Thirteen cables rise through the middle of a robot's greased waist reducer, and a fixed tube must keep the two apart. Its datum is the underside of the base's deck, which is 14 mm thick, with a 52 mm bore, three M4 threads on a 74 mm circle and an O-ring of 60 mm mean diameter. There is room for a diameter of 88 mm below the deck. Above it, gears with a 47 mm bore spin round the tube at up to 600 rpm. A 45 mm lip seal, which turns with the arm at 110°/s, sits 127 to 134 mm up, and the tube ends at 138 mm. Each mouth takes a plastic bush with a shank of 41.6 mm, 8 mm long, and a 42.2 mm bead that starts 6.2 mm in. The tube is pushed up through the seal with its bushes in place; the upper one's lip, which tapers from 45 to 41.5 mm, leads it in. Yearly need: 300.

The seal fixes the outside at 45 mm, which leaves 1 mm all round to the spinning gears. The lip slides at only 0.04 m/s, so C45 need not be hardened. The sleeve is turned from heavy tube. Turning leaves a fine spiral that can carry grease past the lip, so the lip's track is plunge-ground to Ra 0.2 to 0.8 µm before the sleeve is blackened.

A flange 86 mm across and 5 mm thick bolts up against the deck and covers the O-ring. Above it a 51.96 mm pilot enters the deck's bore for 12 mm and centres the tube for its seal.

The bore is 40 mm, so the wall is 2.5 mm. Each mouth opens to 41.5 mm, which holds the bush's shank 0.1 mm tight. Plastic creeps, so the press fit alone can't be trusted: a 42.5 mm groove starts 6 mm in, and the bead snaps behind its edge. The wall left at the upper groove is 1.25 mm, enough for a tube that carries no load.

The model, in CadQuery:

```python
"""Cable sleeve. z = 0 is the underside of the robot's foot; the deck's underside, the brief's datum, is at z = 146."""

import cadquery as cq

CLEARANCE = 4.5  # M4
PLAY = 0.04

DECK_LOW, DECK_TOP = 146, 160
DECK_BORE = 52
SLEEVE = 45
SLEEVE_BORE = 40
SLEEVE_FLANGE = 86
SLEEVE_TOP = 284
BUSH_SEAT = 41.5
BUSH_LONG = 8
BEAD_GROOVE, BEAD_GROOVE_FROM, BUSH_SEAT_DEEP = 42.5, 6, BUSH_LONG + 1
FLANGE_THICK = 5
SLEEVE_LOW = DECK_LOW - FLANGE_THICK

base = cq.Workplane("XY", origin=(0, 0, SLEEVE_LOW))

flange = base.circle(SLEEVE_FLANGE / 2).extrude(FLANGE_THICK).edges("%CIRCLE").chamfer(1)
spigot = (
    base.circle((DECK_BORE - PLAY) / 2)
    .extrude(DECK_TOP - 2 - SLEEVE_LOW)
    .faces(">Z").edges().chamfer(1)
)
tube = base.circle(SLEEVE / 2).extrude(SLEEVE_TOP - SLEEVE_LOW)

# The bore, with a bush seat at each end
sleeve = (
    flange.union(spigot).union(tube)
    .faces(">Z").workplane().hole(SLEEVE_BORE)
    .faces(">Z").workplane().hole(BUSH_SEAT, BUSH_SEAT_DEEP)
    .faces("<Z").workplane().hole(BUSH_SEAT, BUSH_SEAT_DEEP)
)
sleeve = sleeve.edges("%CIRCLE").edges(cq.selectors.RadiusNthSelector(0)).chamfer(0.2)
sleeve = sleeve.faces("<Z").edges(cq.selectors.RadiusNthSelector(0)).chamfer(1)
sleeve = sleeve.faces(">Z").edges().chamfer(0.6)

# Bead grooves at the inner ends of the bush seats
for z in (SLEEVE_LOW + BEAD_GROOVE_FROM, SLEEVE_TOP - BUSH_SEAT_DEEP):
    groove = (
        cq.Workplane("XY", origin=(0, 0, z))
        .circle(BEAD_GROOVE / 2)
        .extrude(BUSH_SEAT_DEEP - BEAD_GROOVE_FROM)
    )
    sleeve = sleeve.cut(groove)

# Clearance holes for the flange screws
bolt_holes = base.polarArray(74 / 2, 90, 360, 3).circle(CLEARANCE / 2).extrude(FLANGE_THICK)

result = sleeve.cut(bolt_holes)
```
